This cover encloses the magnets of a vacuum gauge head and passes the clamping force of one nut to the steel yoke inside. Measure from its open lower edge. A base plate, 47.7 mm across and 1.6 mm thick, is bonded into that opening. The yoke is a tube, 46.5 mm outside and 42.5 inside, with its top at 32.6 mm. The housing is 30 mm across up to 34.5 mm, and its neck comes up through the middle with an M18 x 1 thread from 36.5 to 46.7 mm, and the nut is 27 mm across and 3.5 mm high. A decorative film ring, 42.2 mm outside, 27.6 inside and 0.5 thick, goes on top. The cover has to lift over the neck, stay within 60 mm diameter, and carry about 280 N at up to 80 °C. The maker needs 1,500 a year from a mould that simply opens and shuts.

I mould the cover in PBT-GF30, which stays stiff at 80 °C, with 1.6 mm walls and 1° draft so that it leaves a plain two-part mould. It is 50 mm across at the top and 51.3 mm at the mouth.

The nut bears on a hollow boss, 26.5 mm across, whose top is at 39.8 mm, so the whole nut lies on the thread. Its hole is 18.7 mm and clears the thread. The pressure there is about 280 / 270 = 1 MPa.

The force must reach the yoke without much bending of the deck, and a solid lump would sink. So twelve ribs, 1 mm thick, run outward under the deck and end exactly at the yoke's top.

A low rim with a 43.2 mm bore frames the film and hides its edge. The film lies on the deck at 37 mm, below the nut, so it isn't rubbed when the nut turns.

The part in CadQuery (millimetres):

```python
"""Cap."""

from math import radians, tan
import cadquery as cq

EDGE = 0.3
THREAD_D = 18
WALL, ROOT_R, DRAFT, PLAY, BOND = 1.6, 0.4, 1, 0.3, 0.2  # mouldings, their play and their glue lines
SLOPE = tan(radians(DRAFT))
CAP_D = 50
CAP_H = 38
CAP_R = 2.3
MOUTH_D = CAP_D + 2 * CAP_H * SLOPE
DECK_H, RIM_H, RIM_D, RIM_BORE, BOSS_H, BOSS_D = 37, 39, 45.2, 43.2, 39.8, 26.5
RIBS, RIB_T, RIB_R = 12, 1, 16  # press on the yoke
YOKE_H = 31


def round_corners(sketch, radius, *points):
    """Round the corners of a sketch that lie at the given points."""
    for point in points:
        sketch.vertices(cq.selectors.NearestToPointSelector((*point, 0))).fillet(radius).reset()


mouth, bore, ceiling = MOUTH_D / 2, (THREAD_D + PLAY) / 2 + BOND, DECK_H - WALL
inside, boss_foot = mouth - WALL - ceiling * SLOPE, BOSS_D / 2 + (BOSS_H - DECK_H) * SLOPE

section = cq.Sketch().polygon([
    (mouth - WALL, 0), (mouth, 0), (CAP_D / 2, CAP_H), (RIM_D / 2, CAP_H), (RIM_D / 2, RIM_H),
    (RIM_BORE / 2, RIM_H), (RIM_BORE / 2, DECK_H), (boss_foot, DECK_H), (BOSS_D / 2, BOSS_H),
    (bore, BOSS_H), (bore, BOSS_H - WALL), (BOSS_D / 2 - WALL, BOSS_H - WALL),
    (boss_foot - WALL, ceiling), (inside, ceiling), (mouth - WALL, 0),
])
round_corners(section, CAP_R, (CAP_D / 2, CAP_H))
round_corners(section, EDGE, (RIM_D / 2, RIM_H), (RIM_BORE / 2, RIM_H))
round_corners(section, ROOT_R, (inside, ceiling), (BOSS_D / 2 - WALL, BOSS_H - WALL),
              (RIM_BORE / 2, DECK_H), (boss_foot, DECK_H))
cap = cq.Workplane("XZ").placeSketch(section).revolve(360, (0, 0, 0), (0, 1, 0))

rib_l = inside + WALL / 2 - RIB_R
rib_h = ceiling - YOKE_H - WALL
rib = (
    cq.Workplane("XY", origin=(RIB_R + rib_l / 2, 0, ceiling))
    .rect(rib_l, RIB_T)
    .workplane(offset=-rib_h)
    .rect(rib_l - 2 * rib_h * SLOPE, RIB_T - 2 * rib_h * SLOPE)
    .loft(ruled=True)
)
for i in range(RIBS):
    cap = cap.union(rib.rotate((0, 0, 0), (0, 0, 1), (i + 0.5) * 360 / RIBS))

result = cap
```
